On top of a drone's mast sits a satellite receiver with a compass. This part is the lower half of its housing. It must set the receiver's heading and must not disturb the compass or the signal. Datum: the housing's underside on the mast's axis, X forward.

- Mast: a 4 mm rod, reaching 2 mm up into the part, with a flat 1.4 mm from its axis facing forward.
- A flat metal collar, 20 mm across, supports the underside.
- Receiver: a round board, 30 mm across and 1.2 mm thick, with a notch at the rear of its rim, 2.4 mm wide and 1.2 mm deep.
- Its 2.5 mm lead leaves forward.
- Cover: 36 mm outside, 33.6 mm inside, pushed down from above and bonded. Its lower edge has a notch at the front for the lead, 3.2 mm wide and 1 mm high.
- Outdoors, in dry weather.
- Yearly number: 40.

Nothing magnetic or conducting may surround the receiver, so the housing is plastic. At 40 a year, powder-printed PA12 gives the small keys without a tool.

Heading passes through two keys. A D-shaped hole in the floor fits the mast's flat, and a 2.2 mm block at the rear fits the board's 2.4 mm notch. Both come from one print, so they stay in line.

The hole alone doesn't set the heading closely enough. It has 0.15 mm of play round the rod and 0.05 mm at the flat, so with the rod against the rear of the hole the housing could turn arccos(1.4/2) - arccos(1.6/2) = 8.7° either way. A tapered rib at the rear of the hole therefore presses the two flats together. When they meet, the rod is 0.15 + 0.05 = 0.2 mm from the rear of the hole. The rib is 0.1 mm high at the underside, so the rod enters freely, and 0.1 + 0.4 x 2/2.2 = 0.46 mm high at the rod's tip. Pushing the housing down to the collar crushes the rib there by 0.26 mm, and it holds the flats together while the adhesive between housing and collar sets.

The floor is 2.2 mm thick, which hides the 2 mm of mast and leaves the board lying flat in a 30.3 mm pocket. The body is 36 mm across to match the cover, with a shoulder at 3.5 mm. Above that a 33.3 mm spigot rises 1.5 mm and centres the cover with 0.15 mm all round for adhesive.

A slot 3.2 mm wide at the front lets the lead out. It is 2.3 mm high up to the shoulder, and the cover's notch makes that 3.3 mm for the 2.5 mm lead. The lower edge is rounded to 1.5 mm.

The part in OpenSCAD (millimetres):

```openscad
// Antenna base.

$fn = 192;

GLUE_GAP = 0.3;
MAST_D = 4;
MAST_FLAT = 1.4;
PUCK_D = 36;
PUCK_BASE_H = 3.5;
PUCK_WALL = 1.2;
PUCK_FLOOR = 2.2;
PUCK_FILLET = 1.5;
COMPASS_D = 30;
COMPASS_NOTCH = 2.4;
RIB_LOW = 0.1;   // the crush rib's radius at the underside
RIB_HIGH = 0.5;  // and at the pocket's floor
eps = 0.01;

// The D-shaped hole; its straight side meets the mast's flat and faces forward.
module mast_seat() {
    difference() {
        circle(d = MAST_D + GLUE_GAP);
        translate([MAST_FLAT + 0.05, -MAST_D])
            square(2 * MAST_D);
    }
}

// The puck with its rounded lower edge, and the lip that stands on it.
module puck() {
    rotate_extrude() {
        hull() {
            square([PUCK_D / 2 - PUCK_FILLET, PUCK_BASE_H]);
            translate([PUCK_D / 2 - PUCK_FILLET, PUCK_FILLET])
                circle(PUCK_FILLET);
            translate([0, PUCK_FILLET])
                square([PUCK_D / 2, PUCK_BASE_H - PUCK_FILLET]);
        }
        square([PUCK_D / 2 - PUCK_WALL - GLUE_GAP / 2, PUCK_BASE_H + 1.5]);
    }
}

module base() {
    difference() {
        union() {
            difference() {
                puck();
                // compass pocket
                translate([0, 0, PUCK_FLOOR])
                    cylinder(d = COMPASS_D + GLUE_GAP, h = PUCK_BASE_H + 2);
                // cable slot
                translate([PUCK_D / 3, -3.2 / 2, PUCK_WALL])
                    cube([PUCK_D, 3.2, PUCK_BASE_H + 2]);
            }
            // key for the compass's notch
            translate([-COMPASS_D / 2 - (COMPASS_NOTCH - 0.2) / 2, -(COMPASS_NOTCH - 0.2) / 2, PUCK_FLOOR - eps])
                cube([COMPASS_NOTCH - 0.2, COMPASS_NOTCH - 0.2, 2 + eps]);
        }
        translate([0, 0, -eps])
            linear_extrude(PUCK_FLOOR + 2 * eps)
                mast_seat();
    }
    // presses the mast's flat against the hole's
    translate([-(MAST_D + GLUE_GAP) / 2, 0, 0])
        cylinder(r1 = RIB_LOW, r2 = RIB_HIGH, h = PUCK_FLOOR);
}

base();
```
